- Outermost of three concentric gears behind a robot's forearm. It drives the wrist's roll axis through a long steel tube.
- Datum: rear face of the teeth, forward positive.
- Pinion: module 2, 24 teeth, 18 mm face, centre distance 120 mm.
- Room for the toothed rim: 210 mm across, from −3 to +19 mm.
- Outside: ball bearing 75 × 105 × 16 from 26 to 42 mm, then a lip seal running on 75 mm from 44 to 54 mm.
- Inside: bearing 50 × 72 × 12 from 0 to 12 mm, then a seal 50 × 65 × 8 from 13 to 21 mm. Both belong to the next shaft, which is 50 mm across.
- Drive tube: steel, 70 × 4 mm, starting at 70 mm. Its bore is ground to 62.5 mm over the first 16 mm.
- Torque 32 N m rated, 79 N m peak, at 930 rpm. Tooth flanks cannot be ground.
- 200 a year.

Centre distance and pinion call for 96 teeth, 196 mm over the tips, which leaves 7 mm to the case. Peak tooth force is 79 / 0.096 = 823 N, light for an 18 mm face.

Gear, journal and bearing housing are one piece of 16MnCr5, so both bearings run true to the teeth. An 84 mm shoulder locates the outer bearing. The 54 mm bore clears the inner shaft by 2 mm all round.

The seal rubs at π × 0.075 × 930 / 60 = 3.7 m/s, so its land is case-hardened along with the teeth. The front end stays soft, because the tube is welded there. A 15 mm spigot centres the tube first.

The blank is turned and hobbed, with the teeth 0.1 mm thin to allow for movement in hardening. The bearing seats and seal land are ground last, on the welded shaft, which removes the welding distortion.

The part in CadQuery (millimetres):

```python
"""J4 gear, along z with +z forward; the rear face of its teeth is at z = 270."""

import math
import cadquery as cq

PLAY = 0.04  # off the shaft of a pilot or running fit
BEARING_FIT = 0.011  # k5, on the seat of a ring that turns under its load
LEAD_IN = 0.5
SEAL_D, SEAL_WIDTH = 65, 8  # radial lip seal


def polar(radius, angle, centre=(0, 0)):
    return centre[0] + radius * math.cos(math.radians(angle)), centre[1] + radius * math.sin(math.radians(angle))


WRIST_MODULE, GEAR_W = 2, 18
GEAR_TEETH = 96
GEAR_X = 270
TUBE_D, TUBE_WALL, WELD = 70, 4, 340  # outside, wall, from

GEAR_BACKLASH = 0.1  # off the teeth of each spur gear: 0.04 module a pair is left when both have moved in hardening


def half_gap(module, teeth, r, backlash=GEAR_BACKLASH):
    """Half the angle between two 20 degree involute teeth at a radius, in radians."""
    pitch = module * teeth / 2
    roll = lambda radius: math.acos(min(pitch * math.cos(math.radians(20)) / radius, 1))
    return (math.pi * module / 2 + backlash) / (2 * pitch) + math.tan(roll(r)) - roll(r) - math.tan(roll(pitch)) + roll(pitch)


def tooth_gap(module, teeth, backlash=GEAR_BACKLASH):
    """Half a gap, as (radius, angle): the root, then three points of the flank."""
    pitch = module * teeth / 2
    base, root, tip = pitch * math.cos(math.radians(20)), pitch - 1.25 * module, pitch + 1.15 * module
    return [(r, half_gap(module, teeth, r, backlash)) for r in (root, max(base, root + 0.1 * module), pitch, tip)]


def spur_teeth(module, teeth, start, end, backlash=GEAR_BACKLASH):
    """The gaps of a spur gear about z; a tooth points along +x."""
    gap = tooth_gap(module, teeth, backlash)
    right, left = ([polar(r, 180 / teeth + sign * math.degrees(a)) for r, a in gap] for sign in (-1, 1))
    cutter = (
        cq.Workplane("XY", origin=(0, 0, start))
        .moveTo(*right[0])
        .lineTo(*right[1])
        .threePointArc(right[2], right[3])
        .lineTo(*left[3])
        .threePointArc(left[2], left[1])
        .lineTo(*left[0])
        .close()
        .extrude(end - start)
        .val()
    )
    return cq.Workplane("XY").polarArray(0, 0, 360, teeth).eachpoint(lambda loc: cutter.moved(loc))


ROOT_SEAL = (314, 324)


def tip_d(module, teeth):
    return module * (teeth + 2)


TUBE_LAP = 15  # a tube is centred on a close spigot or in a close socket before it is welded
TUBE_BORE = TUBE_D - 2 * TUBE_WALL + 0.5  # ground where a spigot enters
GEAR_SEAL_X = GEAR_X + 13  # behind the gear's bearing a lip seal closes the gap to the next shaft

tip = tip_d(WRIST_MODULE, GEAR_TEETH) / 2
shoulder = 84 / 2
journal, journal_end = (75 + BEARING_FIT) / 2, ROOT_SEAL[1] + 3
tube = TUBE_D / 2
spigot, front = (TUBE_BORE - PLAY) / 2, WELD + TUBE_LAP
recess = 72 / 2
seal, seal_end = SEAL_D / 2, GEAR_SEAL_X + SEAL_WIDTH
bore = 54 / 2

# The profile of the turned piece as (radius, z), its outer corners chamfered
profile = [
    (tip - LEAD_IN, GEAR_X),
    (tip, GEAR_X + LEAD_IN),
    (tip, GEAR_X + GEAR_W - LEAD_IN),
    (tip - LEAD_IN, GEAR_X + GEAR_W),
    (shoulder, GEAR_X + GEAR_W),
    (shoulder, 296 - LEAD_IN),
    (shoulder - LEAD_IN, 296),
    (journal, 296),
    (journal, journal_end - LEAD_IN),
    (journal - LEAD_IN, journal_end),
    (tube, journal_end),
    (tube, WELD - LEAD_IN),
    (tube - LEAD_IN, WELD),
    (spigot, WELD),
    (spigot, front - LEAD_IN),
    (spigot - LEAD_IN, front),
    (bore + LEAD_IN, front),
    (bore, front - LEAD_IN),
    (bore, seal_end + LEAD_IN),
    (bore + LEAD_IN, seal_end),
    (seal, seal_end),
    (seal, 282 + LEAD_IN),
    (seal + LEAD_IN, 282),
    (recess, 282),
    (recess, GEAR_X + LEAD_IN),
    (recess + LEAD_IN, GEAR_X),
]

blank = cq.Workplane("XZ").polyline(profile).close().revolve(360, (0, 0, 0), (0, 1, 0))

result = blank.cut(spur_teeth(WRIST_MODULE, GEAR_TEETH, GEAR_X, GEAR_X + GEAR_W))
```
